Design one blade of a two-bladed folding propeller that turns clockwise seen from above. Datum: the blade's upright pivot, 25 mm from the rotor's axis.

- Pivot: an 8 mm post. A knurled brass bush, 10 mm outside and 8 mm long, is to be fixed in the blade and turns on it between two 18 mm washers.
- A pillar on the rotor's axis, 19.7 mm long toward the pivots and 18 mm wide with 3 mm corners, must end the swing at 105 degrees each way.
- Neighbouring rotor axes are 750 mm apart; keep at least 40 mm between discs.
- The pair lifts 100 N at 4750 rpm for at most 2.8 N m, and hovers at 43 N.
- The rotor's tilting moment bends the root once a turn.
- Outdoors, damp; blades are replaced when chipped, so they must be cheap and alike.
- 1,200 a year.

Cheap, alike and twisted means moulded: PA6 with 30 % glass, formed round the brass bush.

The tip lies 320 mm from the pivot. The disc is 690 mm across and leaves 60 mm to the next. Seen from above the blade is widest, about 56 mm, near 70 mm out. Pitch falls from 19 degrees there to 7 at the tip, since the outer blade moves faster. The underside is flat in section, and edges stay at least 0.8 mm thick so that they fill.

At full speed the blade pulls with an estimated 1.8 kN. The eye is 26 mm wide and 8 mm thick. Less bush and grooves, 112 mm² carry the pull, at 16 MPa. Its straight flanks meet the pillar at 105 degrees.

A solid root would sink in cooling, so it is cored by grooves 2 mm wide and 4 mm deep. They enter from above, the side that lift compresses, run along the pull and rise gently to nothing. Fatigue of the neck must be tested.

The model, in CadQuery:

```python
"""Blade CW."""

import math
import cadquery as cq

PROP_D = 690
PIVOT_R = 25
ROOT_T, ROOT_R, ROOT_NECK, MOULD_DRAFT = 8, 13, 16, 1
BLADE_BUSH, GATE_FLAT = (8.05, 10, ROOT_T), 0.3
ROOT_WALL, GROOVE_W, GROOVE_PITCH, GROOVE_RUN_OUT = 3, 2, 7, 14  # the root is cored from above, the side that thrust compresses
BLADE_ROWS = [
    (ROOT_NECK, ROOT_R, -ROOT_R, 0, 0, ROOT_T, ROOT_T, ROOT_T),
    (26, 12.8, -15, 5, 0, 6.3, 5.8, 5.4),
    (38, 14, -22.5, 13, 0, 5.8, 4, 3.4),
    (52, 16, -33, 18, 0.5, 5.6, 2.2, 1.4),
    (68, 17.5, -38, 19, 1, 5.3, 1.4, 0.8),
    (90, 18, -37, 17.5, 1.5, 4.9, 1.2, 0.8),
    (120, 17.5, -33.5, 15, 2, 4.3, 1.2, 0.8),
    (160, 16, -29, 12.5, 2, 3.7, 1.1, 0.8),
    (200, 14, -24.5, 10.5, 2, 3.1, 1.1, 0.8),
    (240, 12, -20.5, 9, 2, 2.7, 1, 0.8),
    (275, 10, -17, 8, 2, 2.3, 1, 0.8),
    (298, 8, -14.5, 7.5, 2, 2, 1, 0.8),
    (312, 5, -12.5, 7, 2, 1.7, 0.9, 0.8),
    (PROP_D / 2 - PIVOT_R, 0, -10, 7, 2, 1.3, 0.9, 0.8),
]
AEROFOIL = [(0, 0), (0.04, 0.42), (0.12, 0.78), (0.3, 1), (0.55, 0.82), (0.8, 0.41), (1, 0)]  # share of the chord, share of the crown


def blade_section(x, lead, trail, pitch, rise, thick, lead_t, trail_t):
    """A flat-bottomed aerofoil with blunt edges, which lean in by the mould's draft."""
    slope, draft = math.tan(math.radians(pitch)), math.tan(math.radians(MOULD_DRAFT))
    under = lambda y: rise + y * slope - thick / 2
    front, back = lead - lead_t * draft, trail + trail_t * draft
    crown = thick - lead_t + 0.3 * (lead_t - trail_t)
    top = []
    for u, v in AEROFOIL:
        y = front + (back - front) * u
        top.append(cq.Vector(x, y, under(y) + lead_t + (trail_t - lead_t) * u + crown * v))
    nose, tail = cq.Vector(x, lead, under(lead)), cq.Vector(x, trail, under(trail))
    return cq.Wire.assembleEdges([
        cq.Edge.makeLine(nose, top[0]),
        cq.Edge.makeSpline(top, parameters=[u ** 0.75 for u, _ in AEROFOIL]),
        cq.Edge.makeLine(top[-1], tail),
        cq.Edge.makeLine(tail, nose),
    ])


def groove_outlines(z, w):
    """The groove round the eye and the one between, at height z and with half width w."""
    r, end = ROOT_R - ROOT_WALL - GROOVE_W / 2, BLADE_ROWS[2][0]
    x = math.sqrt(r ** 2 - GROOVE_PITCH ** 2)
    inner, outer = GROOVE_PITCH - w, GROOVE_PITCH + w
    outer_x = math.sqrt((r + w) ** 2 - outer ** 2)
    join_x, join_y = x * (r - w) / r, GROOVE_PITCH * (r - w) / r
    eye = (
        cq.Workplane("XY", origin=(0, 0, z))
        .moveTo(end, inner)
        .lineTo(x, inner)
        .tangentArcPoint((join_x, join_y), relative=False)
        .threePointArc((w - r, 0), (join_x, -join_y))
        .tangentArcPoint((x, -inner), relative=False)
        .lineTo(end, -inner)
        .lineTo(end, -outer)
        .lineTo(outer_x, -outer)
        .threePointArc((-r - w, 0), (outer_x, outer))
        .lineTo(end, outer)
        .close()
    )
    between = (
        cq.Workplane("XY", origin=(0, 0, z))
        .moveTo(end, w)
        .lineTo(r, w)
        .threePointArc((r - w, 0), (r, -w))
        .lineTo(end, -w)
        .close()
    )
    return eye.val(), between.val()


def blade_grooves():
    """One round the back of the eye that runs on along both sides of the neck, and one between. None crosses the pull, and their floors rise to run out."""
    low = groove_outlines(0, GROOVE_W / 2)
    high = groove_outlines(ROOT_T, GROOVE_W / 2 + ROOT_T * math.tan(math.radians(MOULD_DRAFT)))
    eye, between = [cq.Solid.makeLoft([a, b]) for a, b in zip(low, high)]
    run_out = (
        cq.Workplane("XY", origin=(ROOT_NECK, 0, 0))
        .rect(8 * ROOT_R, 4 * ROOT_R)
        .extrude(-ROOT_T)
        .rotate((ROOT_NECK, 0, 0), (ROOT_NECK, 1, 0), -GROOVE_RUN_OUT)
    )
    return cq.Workplane(obj=eye).union(cq.Workplane(obj=between)).cut(run_out)


def make_blade_ccw():
    vane = cq.Solid.makeLoft([blade_section(*row) for row in BLADE_ROWS])
    flat_x = GATE_FLAT - ROOT_R
    flat_y = math.sqrt(ROOT_R ** 2 - flat_x ** 2)
    diagonal = ROOT_R * math.sqrt(0.5)
    root = (
        cq.Workplane("XY", origin=(0, 0, -ROOT_T / 2))
        .moveTo(ROOT_NECK + 2, ROOT_R)
        .lineTo(0, ROOT_R)
        .threePointArc((-diagonal, diagonal), (flat_x, flat_y))
        .lineTo(flat_x, -flat_y)
        .threePointArc((-diagonal, -diagonal), (0, -ROOT_R))
        .lineTo(ROOT_NECK + 2, -ROOT_R)
        .close()
        .extrude(ROOT_T, taper=MOULD_DRAFT)
    )
    beyond_neck = cq.Workplane("YZ", origin=(ROOT_NECK, 0, 0)).rect(4 * ROOT_R, 4 * ROOT_T).extrude(ROOT_R)
    bush = cq.Workplane("XY").circle(BLADE_BUSH[1] / 2).extrude(ROOT_T, both=True)
    return root.cut(beyond_neck).union(cq.Workplane(obj=vane)).cut(blade_grooves()).cut(bush)


other_hand = make_blade_ccw()
result = other_hand.mirror("XZ")
```
